At both ends of a hand lever's swing, a 50 mm wide toothed sector in a punch press must come to rest on a fixed round bar, 80 mm from the sector's axis. The bar sits in a 25 mm bore through two frame cheeks: measured from the far cheek's outer face, that cheek ends at 28 mm, the near cheek begins at 88 mm, and the bore ends blind at 111 mm, so the bar goes in and comes out on the far side only. A full 700 N pull on the 555 mm lever, geared up by 76/12, presses the sector on it with 31 kN, and a lever thrown over strikes it, up to 500,000 times each way in a dusty shop; 200 are needed a year.

The bar takes blows, so toughness counts for more than a hard skin. I turn and grind it from 42CrMo4 that is bought quenched and tempered, and leave it without further hardening.

Across the 60 mm gap, 31 kN spread over the sector's 50 mm gives 15,500 × (30 − 12.5) = 271 N m. At 24.96 mm diameter that is about 178 MPa in bending.

The pin is 110 mm long, flush with the far cheek, and ends 1 mm short of the blind bore's floor. It enters the near cheek by 22 mm.

Most of its length is ground to 24.96 mm and slides in by hand. Only the last 27 mm, at 25.03 mm, is pressed into the far cheek, which holds the pin without forcing its whole length through.

Nothing can push it out from the blind end, so the far end has an M8 thread for a puller.

The model, in OpenSCAD:

```openscad
// Stop pin. The origin lies at the middle of its length; +Z points to the far side, where the far cheek's outer face is at z = 55.

$fn = 96;

RUN = 0.04;  // play of a running fit, off the shaft
PRESS = 0.03;
HEAD_Y = 58;
CHEEK_Y = 30;
STOP_PIN_L = 110;
STOP_PULLER = [8, 15];  // diameter, depth
PIN_D = 25;
eps = 0.01;

STOP_STEP_Z = STOP_PIN_L / 2 - (HEAD_Y - CHEEK_Y) + 1;

// It slips through; above the step it is pressed into one cheek.
module stepped_pin(length, step) {
    run = (PIN_D - RUN) / 2;
    tight = (PIN_D + PRESS) / 2;
    end = length / 2;
    rotate_extrude()
        polygon([
            [0, -end], [run - 0.5, -end], [run, 0.5 - end], [run, step - 0.3], [tight, step],
            [tight, end - 0.5], [tight - 0.5, end], [0, end]
        ]);
}

difference() {
    stepped_pin(STOP_PIN_L, STOP_STEP_Z);
    translate([0, 0, STOP_PIN_L / 2 - STOP_PULLER[1]])
        cylinder(d = STOP_PULLER[0], h = STOP_PULLER[1] + eps);
}
```
